On each side of our ball robot's yoke a flat-faced pod hides the end of the tilt axis. This cap closes the right one. It covers two screw wells and lets warm air out.

Datum: the tilt axis and the pod's outer face; y runs rearward, z up. The pod's outline has its corners at (-36, -46), (56, -20), (56, 38) and (-36, 38), with radii of 12, 16, 26 and 26 mm. The cap should continue it without a step. The pod's wall is 2.5 mm thick. It has a rectangular window centred on (18, -2), 14.6 mm wide and 25.4 mm high, turned 18° clockwise as seen from outside.

The cap goes on by hand, must stay on when a ball hits it, and has to come off for service without damage. No opening may be wider than 5 mm. No screws may show. 4,000 a year.

The window is the only hold that the pod offers, so two hooks reach through it and catch behind its upper and lower edge. Each barb overlaps the edge by 0.5 mm. The hook is 1.6 mm thick at its root and 9.9 mm long to the barb, so snapping in strains it by 1.5 x 1.6 x 0.5 / 9.9² = 1.2%, which ABS bears.

The cap is a moulded ABS shell, 9.5 mm high with a 2.2 mm wall, on the pod's own outline. Its face slopes down by 11° toward the front.

Seven slots, five of 24 x 2.4 mm and the outermost two of 24 x 2.6 mm, lie over the window, turned with it: about 400 mm², more than the hooks leave free in the window itself. The outermost two lie right above the barbs. The mould reaches through them to form the barbs, which saves two slides. So that it can draw back, each hook's outer face leans outward by 0.6° toward the barb, over the barb's width. If it thinned toward the tip like the other sides, it would lie 0.1 mm further in at the barb than at the slot, and the mould would catch there. The lean brings the face 0.1 mm outward at the barb. To keep it about 0.2 mm clear of the window's edge, the shank stands 0.2 mm further toward the window's middle than a 2.4 mm slot would allow, and the outermost two slots are wider by as much on that side. A thin blade through them also frees the hooks for service. Around the slots, shallow grooves at 3.6 mm pitch texture the face.

The model, in CadQuery:

```python
"""Right cheek."""

import math
import cadquery as cq

WALL = 2.5
FINE = 0.6
POD = [(-36, -46, 12), (56, -20, 16), (56, 38, 26), (-36, 38, 26)]  # y, z and corner radius, about the tilt axis
POD_OUT = 74
CHEEK_OUT = 83.5
CHEEK_BEVEL = (-6, 11)
RIB_PITCH, RIB_ANGLE, VENT_AT, VENT_ANGLE, VENT_PITCH, VENT_SIZE, VENTS = 3.6, 35, (18, -2), -18, 4.6, (24, 2.4), 7
HOOK_SHIFT = 0.2  # the hooks' shanks and the outer vents' inner edges move so far toward the middle, to make room for the hooks' lean


def tan(angle):
    return math.tan(math.radians(angle))


def outline(corners):
    """A polygon; a corner's third number is its radius."""
    points = [c[:2] for c in corners]
    sketch = cq.Sketch().polygon(points + points[:1])
    for x, y, r in corners:
        sketch = sketch.reset().vertices(cq.selectors.NearestToPointSelector((x, y, 0))).fillet(r)
    return sketch.reset().wires().val()


def under_bevel(level):
    """All that lies behind the bevel's plane, which meets the level at the bevel's start."""
    start, angle = CHEEK_BEVEL
    return (
        cq.Workplane("XZ")
        .polyline([
            (-100, -40),
            (100, -40),
            (100, level + (100 - start) * tan(angle)),
            (-100, level + (-100 - start) * tan(angle)),
        ])
        .close()
        .extrude(100, both=True)
    )


def vent_place(body, turn=0):
    return body.rotate((0, 0, 0), (0, 0, 1), VENT_ANGLE + turn).translate((*VENT_AT, 0))


def cheek_body(inset=0):
    """About the tilt axis, with its rim on z = 0; x is the yoke's y."""
    high = CHEEK_OUT - POD_OUT - inset
    profile = cq.Workplane("XY").newObject([outline(POD)]).toPending()
    if inset:
        profile = profile.offset2D(-inset)
    return (
        profile.extrude(high, taper=3)
        .faces(">Z").edges().chamfer(2.5 - inset / 2)
        .intersect(under_bevel(high))
    )


def cheek_vents(low=0):
    """The outer two are wider toward the middle, by the hooks' shift."""
    rows = [(k - (VENTS - 1) / 2) * VENT_PITCH for k in range(VENTS)]
    vents = (
        cq.Workplane("XY", origin=(0, 0, low))
        .pushPoints([(0, v) for v in rows[1:-1]])
        .slot2D(*VENT_SIZE)
        .pushPoints([(0, v - math.copysign(HOOK_SHIFT / 2, v)) for v in (rows[0], rows[-1])])
        .slot2D(VENT_SIZE[0], VENT_SIZE[1] + HOOK_SHIFT)
        .extrude(12 - low)
    )
    return vent_place(vents)


def make_right_cheek():
    high, reach = CHEEK_OUT - POD_OUT, (VENTS - 1) / 2 * VENT_PITCH - VENT_SIZE[1] / 2
    cheek = cheek_body().cut(cheek_body(2.2))

    ribs = (
        cq.Workplane("XY", origin=(0, 0, 2))
        .rarray(1, RIB_PITCH, 1, 25)
        .rect(160, 1.4)
        .extrude(10)
        .rotate((0, 0, 0), (0, 0, 1), RIB_ANGLE)
    )
    plain = vent_place(cq.Workplane("XY").rect(30, 36).extrude(12).edges("|Z").fillet(5))
    core = under_bevel(high - 0.5).intersect(
        cq.Workplane("XY", origin=(0, 0, high - 0.5)).rect(300, 300).extrude(-100)
    )
    cheek = cheek.cut(ribs.cut(plain).cut(core))

    # Two hooks; the outer vents give the mould its way to their barbs, and above each barb the face leans out to let it draw back
    catch, face = -WALL - 0.1, reach - HOOK_SHIFT
    shank = (
        cq.Workplane(cq.Plane(origin=(0, face - 0.8, high - 1), xDir=(1, 0, 0), normal=(0, 0, -1)))
        .rect(14.2, 1.6)
        .extrude(high - 1 - catch + WALL, taper=FINE)
    )
    barb = (
        cq.Workplane("YZ")
        .polyline([
            (reach - 1, high - 1),
            (face, high - 1),
            (face + (high - 1 - catch) * tan(FINE), catch),
            (reach + 0.6, catch),
            (reach + 0.6, catch - 0.5),
            (reach - 0.3, catch - WALL),
            (reach - 1, catch - WALL),
        ])
        .close()
        .extrude(6.5, both=True)
    )
    for turn in (0, 180):
        cheek = cheek.union(vent_place(shank, turn)).union(vent_place(barb, turn))

    return cheek.cut(cheek_vents(high - 2.3))


result = make_right_cheek()
```
